A small robot's ankle block tilts sideways in this part, which stands on the foot's sole plate. Datum: the tilt axis, which runs fore and aft, where the ankle's other axis crosses it.

- At the rear, the servo's 20 mm horn has its face 55 mm behind the datum: four M2 threads on a 15 mm circle, and an M3 centre screw.
- In front, a flanged bearing of 8 mm outside diameter and 3 mm width sits on the same axis. The wall that holds it has its inner face 13.7 mm ahead of the datum.
- The sole plate's top lies 26.5 mm below the axis. Its M2 clearance holes are 6 mm to either side, 4 mm ahead and 45 mm behind; the screws come from below.
- Over ±30°, the block comes down to 22 mm below the axis.
- Both ankle servos stall at 1.3 N m. One foot may carry all 22 N.
- Needed: two a year.

Horn and bearing face each other across 68.7 mm, with the sole below: a U, folded from one strip. The space under the block sets the sheet. Between the block's lowest point at 22 mm and the sole at 26.5 mm there are 4.5 mm, and 2 mm sheet leaves 2.5 mm of air. It also gives the sole's M2 screws five pitches of thread, so no nuts stand up into the swing. The material is aluminium 5052-H32, which folds over a 2 mm inside radius.

The strip is 22 mm wide, with round ends about the axis, just wider than the horn. When the other ankle servo stalls, the legs take its torque as a pair of upright forces, 1.3 / 0.0687 = 19 N each, in the plane of the sheet where it is stiff.

The bearing's seat is reamed to 8.02 mm after folding, with a lead-in on the outside. The horn's leg has four 2.4 mm holes and a 6.5 mm opening for the centre screw.

The model, in build123d:

```python
"""Foot yoke. Origin: the datum, where the ankle's two axes cross. +Z runs to the rear along the tilt axis, and +X down to the sole."""

import math
from collections import namedtuple
from build123d import *

THICK_SHEET = 2  # where a servo's stall torque would overstress thinner sheet, or where the sheet is tapped
SHEET = 1.5
GAP = 0.6  # between a servo's case and the sheet beside it
M2 = 2
M2_CLEAR = 2.4
EDGE_BREAK = 0.3  # the lead-in of the bearing's seat
Servo = namedtuple("Servo", "name length width up down nose ear_reach ear_thick hole_out hole_pitch hole stall amps speed grams lead")  # ratings on 6 V
STANDARD = Servo("Standard servo", 40, 20, 10, 27, 10, 7, 2.5, 4, 10, 4.2, 1.3, 2.2, 350, 57, 300)  # ear holes on 48 x 10
HORN_RISE = 7
HORN_CIRCLE = 15
HORN_SCREW_ROOM = 6.5  # a bracket's hole round the horn's centre screw
BEARING_D = 8
BEARING_W = 3
FLANGE_W = 0.6
BEARING_SEAT = BEARING_D + 0.02  # reamed, with room for retaining compound
FLANGE_PLAY = 0.3  # takes up the scatter of a yoke's two folds before the compound sets
STANDOFF_H = 3  # from the inner face of the servo's holder to the bearing, which is screwed to this standoff
ANKLE = 30
YOKE_R = 11
SOLE_PAD = 2
FOOT_SCREWS = [(x, y) for x in (-6, 6) for y in (-4, 45)]


def horn_face(servo):
    return servo.up + HORN_RISE


def idler_face(holder, sheet):
    """The inner face of a yoke's bearing leg, from the inner face of the servo's holder."""
    return holder + STANDOFF_H + BEARING_W - FLANGE_W - FLANGE_PLAY - sheet


def horn_holes(u=0, v=0):
    half = HORN_CIRCLE / 2 * math.sqrt(0.5)
    return [(u + a * half, v + b * half) for a in (-1, 1) for b in (-1, 1)]


SERVO_SIDE = STANDARD.width / 2 + GAP
ROLL_EARS = STANDARD.width / 2 + 1 + STANDARD.down  # the roll servo stands 1 behind the pitch servo
ROLL_HORN, ROLL_IDLER = ROLL_EARS + horn_face(STANDARD), -idler_face(SERVO_SIDE, THICK_SHEET)
FOOT_REACH = ANKLE - SOLE_PAD - SHEET
NORMAL = {"X": (1, 0, 0), "Y": (0, 1, 0), "Z": (0, 0, 1)}


def sheet_plane(axis, level):
    return {"X": Plane.YZ.offset(level), "Y": Plane.XZ.offset(-level), "Z": Plane.XY.offset(level)}[axis]


def box_corners(u0, u1, v0, v1, radius=0):
    return [(u0, v0, radius), (u1, v0, radius), (u1, v1, radius), (u0, v1, radius)]


def wall(axis, level, thick, corners, discs=(), mode=Mode.ADD):
    """A flat wall from level to level + thick, through corners (u, v) or (u, v, radius), with round ends (u, v, radius)."""
    with BuildSketch(sheet_plane(axis, level)) as shape:
        Polygon(*[corner[:2] for corner in corners], align=None)
        for u, v, *radius in corners:
            if any(radius):
                fillet(shape.vertices().sort_by_distance((u, v, 0))[0], radius[0])
        for u, v, radius in discs:
            with Locations((u, v)):
                Circle(radius)
    extrude(shape.sketch, thick, dir=NORMAL[axis], mode=mode)


def fold(axis, span, corner, ways, thick, radius=None):
    """A quarter bend along axis. Its outer faces would meet at corner, and its two walls run off along ways."""
    inside = radius or thick
    outside = inside + thick
    with BuildSketch(sheet_plane(axis, min(span))) as section:
        with Locations((corner[0] + ways[0] * outside, corner[1] + ways[1] * outside)):
            Circle(outside)
            Circle(inside, mode=Mode.SUBTRACT)
        with Locations(corner):
            Rectangle(2 * outside, 2 * outside, mode=Mode.INTERSECT)
    extrude(section.sketch, max(span) - min(span), dir=NORMAL[axis])


def holes(axis, level, thick, diameter, centres):
    with BuildSketch(sheet_plane(axis, level)) as circles:
        with Locations(*centres):
            Circle(diameter / 2)
    extrude(circles.sketch, thick, dir=NORMAL[axis], mode=Mode.SUBTRACT)


def horn_seat(axis, level, thick, u=0, v=0):
    """Mates with a 20 mm disc horn: four M2 on a 15 mm circle, and room for its centre screw."""
    holes(axis, level, thick, M2_CLEAR, horn_holes(u, v))
    holes(axis, level, thick, HORN_SCREW_ROOM, [(u, v)])


def bearing_seat(axis, level, thick, u=0, v=0):
    """Takes the MF83ZZ from the side at level."""
    holes(axis, level, thick, BEARING_SEAT, [(u, v)])
    with Locations(Location(sheet_plane(axis, level)) * Pos(u, v)):
        Cone(BEARING_SEAT / 2 + EDGE_BREAK, BEARING_SEAT / 2 - EDGE_BREAK, 2 * EDGE_BREAK, align=(Align.CENTER, Align.CENTER, Align.MIN), mode=Mode.SUBTRACT)


def yoke(horn_leg, idler_leg, reach, radius, sheet):
    """A U about the Z axis: legs outside horn_leg and idler_leg, the web's outer face at x = reach, a bearing seat in the lower leg."""
    root = reach - 2 * sheet
    for level in (horn_leg, idler_leg - sheet):
        wall("Z", level, sheet, box_corners(0, root, -radius, radius), discs=[(0, 0, radius)])
    wall("X", reach - sheet, sheet, box_corners(-radius, radius, idler_leg + sheet, horn_leg - sheet))
    fold("Y", (-radius, radius), (reach, horn_leg + sheet), (-1, -1), sheet)
    fold("Y", (-radius, radius), (reach, idler_leg - sheet), (-1, 1), sheet)
    bearing_seat("Z", idler_leg - sheet, sheet)


t = THICK_SHEET
with BuildPart() as bracket:
    yoke(ROLL_HORN, ROLL_IDLER, FOOT_REACH, YOKE_R, t)
    horn_seat("Z", ROLL_HORN, t)
    holes("X", FOOT_REACH - t, t, M2, FOOT_SCREWS)

result = bracket.part
```
